- Finishes the right half of a tow tractor's deck edge, facing the rider, and carries the key switch.
- Datum: x forward from the deck's rear edge, y to the left from the centreline, z up from the deck's top.
- Below it, a steel band's upper edge is at z −47. In front, the deck panel and hood begin at x 65. A matching cap begins at y 0.
- At the side it continues the hood's shoulder: level to y −261, then down a quarter ellipse (half-axes 171 and 63 mm) to z −47.
- Two posts 7 mm across end at z −17, with M4 studs 6 mm long, at x 43, y −60 and −270. They are turned into the cap first, then screwed on from below through the steel plate they stand on.
- Key switch: M22, at x 46, y −240.
- Hands lean on it with up to 300 N. No screw heads may show.
- 120 a year.

No visible screws means the fixings must grow out of the underside, and the outer end curves two ways. Moulded ABS gives both in one piece. 120 a year is few for a mould, but a formed sheet would need bosses glued in.

The wall is 3 mm, and thins to 2.7 mm on the outer end's curve. Two 9 mm bosses reach down to the posts and hold brass inserts for the studs. They are cored to the wall, which limits sink marks on top, and their roots are rounded by 1 mm.

The rear face leans by 3° so that it leaves the mould, and meets the top in a 30 mm radius that is kind to hands. Underside, front and seam end are open, so the core draws straight out. The cap stops 1.5 mm short of the hood.

Its rear rim stands on the steel band, which shares a lean with the two posts. The 300 N is still to be tested. The key gets a 22.3 mm hole.

The part in build123d (millimetres):

```python
"""Right deck cap. Drawn in the tractor's coordinates: the brief's datum lies at x 757, y 0, z 1072."""

import math
from build123d import *

def sin(angle):
    return math.sin(math.radians(angle))


def cos(angle):
    return math.cos(math.radians(angle))


def tan(angle):
    return math.tan(math.radians(angle))


def grid(us, vs):
    return [(u, v) for u in us for v in vs]


def both(value):
    return (-value, value)


SHEET = 3.04
WALL = 3
BOSS_DRAFT = 0.6
CORNER_R, ROOT_R, SHUT_OFF = WALL / 2, 1, 5  # the cap's inside corners, the roots of its bosses, and the lean at which cavity and core shut on each other
INSERT_HOLE, INSERT_DEPTH, INSERT_BOSS, PILLAR_H = 5, 8.5, 9, 90
PANEL_HOLE = 22.3
HALF = 430
INNER = HALF - SHEET
KNEE_Z = 962
BAND_X, BAND_Z, BAND_R = 757, 1025, 17
DECK_PLATE_Z = KNEE_Z + SHEET
LEAN = 5
TURNS = (20, 68, 90 - LEAN)
DECK_Z = 1072
CROWN = (1090, DECK_Z, 260, 225, 1370)  # x and z where the arcs begin, and their radii
ARCH = (850, BAND_Z, 620, 235, 1150)
HOOD_GAP = 0.5
HOOD_ROLL = 75
HOOD_REAR_X = 822
DECK_GAP = 2
WING_Y = 294
CAP_R, CAP_SEAM, CAP_GROOVE, CAP_DRAFT = 30, 1, 0.8, 3
CAP_BOSSES = grid((800,), (-270, -60, 60, 270))
KEY_AT = (803, -240)


def curve_end(curve):
    """Where a hood curve runs out into its leaning line."""
    x, z, *radii = curve
    for r, a, b in zip(radii, (0, *TURNS), TURNS):
        x, z = x + r * (sin(b) - sin(a)), z + r * (cos(b) - cos(a))
    return x, z


def lean_x(curve, z):
    x_end, z_end = curve_end(curve)
    return x_end + (z_end - z) * tan(LEAN)


NOSE_R = (lean_x(CROWN, 0) - lean_x(ARCH, 0)) * cos(LEAN) / (1 - cos(HOOD_ROLL))
HOOD_FLAT = INNER - HOOD_GAP - NOSE_R * sin(HOOD_ROLL)
X = Vector(1, 0, 0)
Z = Vector(0, 0, 1)


def level(z):
    return Plane.XY.offset(z)


def side(y):
    """Drawn in x and z; depths go toward -y."""
    return Plane.XZ.offset(-y)


def end(x):
    """Drawn in y and z; depths go toward +x."""
    return Plane.YZ.offset(x)


def outline(corners):
    """A face through corners (u, v), or (u, v, radius) where one is rounded."""
    spots = [Vector(c[0], c[1]) for c in corners]
    bends = []
    for k, (corner, here) in enumerate(zip(corners, spots)):
        back, on = (spots[k - 1] - here).normalized(), (spots[(k + 1) % len(spots)] - here).normalized()
        radius, half = corner[2] if len(corner) > 2 else 0, back.get_angle(on) / 2
        crown = here + (back + on).normalized() * (radius / sin(half) - radius) if radius else None
        bends.append((here + back * (radius / tan(half)), crown, here + on * (radius / tan(half))))
    with BuildSketch() as sketch:
        with BuildLine():
            for (_, _, last), (first, crown, then) in zip(bends[-1:] + bends, bends):
                if (first - last).length > 1e-6:
                    Line(last, first)
                if crown is not None:
                    ThreePointArc(first, crown, then)
        make_face()
    return sketch.sketch


def prism(plane, sketch, depth, mode=Mode.ADD):
    extrude(plane * sketch, depth, dir=plane.z_dir, mode=mode)


def boss(plane, points, diameter, length, mode=Mode.ADD):
    with BuildSketch() as circles:
        with Locations(*points):
            Circle(diameter / 2)
    prism(plane, circles.sketch, length, mode)


def stub(plane, points, diameter, length, mode=Mode.ADD):
    """Moulded bosses or their holes, which widen from the plane by their draft."""
    with BuildSketch() as circles:
        with Locations(*points):
            Circle(diameter / 2)
    extrude(plane * circles.sketch, abs(length), dir=plane.z_dir * math.copysign(1, length), taper=-BOSS_DRAFT, mode=mode)


def blend(part, radius=ROOT_R):
    """Rounds the edges along which the last feature meets what was there."""
    fillet(part.edges(Select.NEW), radius)


def round_floors(part, plane, radius=ROOT_R):
    """Rounds the floors that the last feature's holes have on the plane."""
    fillet([e for e in part.edges(Select.LAST) if abs(plane.to_local_coords(e.center()).Z) < 0.01], radius)


def insert_bosses(room, plane, points, depth):
    """Taken out of a moulding's room: bosses with a seat for a brass insert, cored down to the wall."""
    stub(plane, points, INSERT_BOSS, depth + 8, Mode.SUBTRACT)
    blend(room)
    boss(plane, points, INSERT_HOLE, INSERT_DEPTH)
    stub(plane.offset(depth), points, INSERT_HOLE - 0.2 - 2 * (depth - 8) * tan(BOSS_DRAFT), 8 - depth)
    round_floors(room, plane.offset(depth))


def rectangle(u0, u1, v0, v1, radius=0):
    return outline([(u0, v0, radius), (u1, v0, radius), (u1, v1, radius), (u0, v1, radius)])


def pad(plane, limits, depth, radius=0, mode=Mode.ADD):
    prism(plane, rectangle(*limits, radius), depth, mode)


def deck_edge(inset):
    """The rear edge of the deck from side to side, or with an inset the room under it."""
    depth = (DECK_Z - BAND_Z) / (1 - cos(HOOD_ROLL))
    rear, front = BAND_X + inset, BAND_X + 130
    with BuildPart() as part:
        with BuildSketch(end(BAND_X - 1)):
            with Locations((-HOOD_FLAT, DECK_Z - depth), (HOOD_FLAT, DECK_Z - depth)):
                Ellipse(NOSE_R - inset, depth - inset)
            add(rectangle(*both(HOOD_FLAT), BAND_Z - 1, DECK_Z - inset))
        extrude(amount=front - BAND_X + 1)
        top = (rear + (DECK_Z - BAND_Z) * tan(CAP_DRAFT), DECK_Z - inset, CAP_R - inset)
        prism(side(HALF), outline([(rear, BAND_Z), (front, BAND_Z), (front, DECK_Z + 1), (rear + CAP_R + 10, DECK_Z + 1), (rear + CAP_R + 10, top[1]), top]), 2 * HALF, Mode.INTERSECT)
        extrude(level(BAND_Z) * rectangle(rear - 0.3, front + 50, *both(HALF - inset), BAND_R + SHEET - inset), 50, dir=Z, taper=CAP_DRAFT, mode=Mode.INTERSECT)
        creases = [e for e in part.edges().filter_by(GeomType.BSPLINE) if e.center().X < rear + CAP_R and e.center().Z > BAND_Z + 1]
        fillet(creases, CORNER_R + WALL - inset)
    return part.part


def deck_cap_forms(hand):
    """A moulding is its outer body less its room. The room runs on past the cap's open ends, where it leans to shut on the cavity."""
    bosses, front = [p for p in CAP_BOSSES if p[1] * hand > 0], HOOD_REAR_X - 1.5 * CAP_SEAM
    low, high = BAND_Z - 5, DECK_Z + 5
    with BuildPart() as groove:  # the left cap's, in line with the deck panel's edge
        pad(side(WING_Y + DECK_GAP), (BAND_X - 5, HOOD_REAR_X + 10, BAND_Z, high), DECK_GAP)
        add(deck_edge(CAP_GROOVE), mode=Mode.SUBTRACT)
    with BuildPart() as outer:
        add(deck_edge(0))
        pad(level(KNEE_Z), (BAND_X - 5, front, *both(HALF + 1)), 200, mode=Mode.INTERSECT)
        if hand > 0:
            add(groove.part, mode=Mode.SUBTRACT)
    with BuildPart() as shut:  # all of the body that is not this cap
        extrude(end(BAND_X - 5) * outline([(hand * (CAP_SEAM / 2 + 1.5), low), (hand * CAP_SEAM / 4, high), (-hand * 500, high), (-hand * 500, low)]), 200, dir=X)
        add(deck_edge(0), mode=Mode.INTERSECT)
    with BuildPart() as room:
        add(deck_edge(WALL))
        insert_bosses(room, level(DECK_PLATE_Z + PILLAR_H), bosses, 14)
        add(shut.part)
        prism(side(HALF + 1), outline([(BAND_X - 5, low), (front + (high - low) * tan(SHUT_OFF), low), (front, high), (BAND_X - 5, high)]), 2 * HALF + 2, Mode.INTERSECT)
        if hand < 0:
            boss(level(DECK_Z), [KEY_AT], PANEL_HOLE, -2 * WALL)
    return outer.part, room.part


def moulding(outer, room):
    with BuildPart() as part:
        add(outer)
        add(room, mode=Mode.SUBTRACT)
    return part.part


result = moulding(*deck_cap_forms(-1))
```
